Please design the fixed anchor for a steering spring: 150 a year, one to each cart.

The spring is an extension spring with 6 mm wire. Its end hook is 36 mm across inside. It lies level, with its centre line 188 mm above the underside of the cart's deck, a 12.7 mm steel plate that your part stands on or in. The other end of the spring swings with the steering, so the hook turns a little round your part at every corner. The pull is never below 140 N and reaches 780 N at full lock.

The hook must not climb off when the cart runs over a joint in the floor, and a fitter must be able to drop it on from above. The plastic cover is 230 mm above the deck's underside. Indoors, dry.

A round post suits a hook that turns, and the hook finds its own place in a turned groove. The groove is 7 mm wide for the 6 mm wire and 3.5 mm deep. The post goes on for 12.5 mm above it, so the hook has to be lifted well clear before it comes off. The top edge is chamfered.

Bending at the deck settles the diameter. The hook pulls 175 mm above the deck's upper face, so 780 N give 137 Nm. On 25.4 mm bar that is 85 MPa, against a yield of 225. A 19 mm bar would see 200 MPa, too close for a load that comes back at every corner. The hook's 36 mm still passes over the 25.4 mm bar easily.

The post is 204 mm long, turned from S235 so that it can be welded. Its foot fills the full depth of a hole in the deck, which holds it upright for the weld.

The model, in FreeCAD:

```python
"""Spring post."""

import FreeCAD as App
import Part
from FreeCAD import Vector

BAR_LARGE = 25.4
DECK_Z = 212
SPRING_Z = 400
HOOK_GROOVE = 7
HOOK_BELOW = 16

d = BAR_LARGE
hook_z = SPRING_Z - DECK_Z

neck, low, top = (d - HOOK_GROOVE) / 2, hook_z - HOOK_GROOVE / 2, hook_z + HOOK_BELOW

post = Part.makeCylinder(d / 2, top)
post = post.makeChamfer(1, [e for e in post.Edges if e.CenterOfMass.z > top - 0.01])

groove = Part.makeCylinder(d / 2 + 1, HOOK_GROOVE, Vector(0, 0, low))
groove = groove.cut(Part.makeCylinder(neck, HOOK_GROOVE + 2, Vector(0, 0, low - 1)))

result = post.cut(groove)
Part.show(result)
```
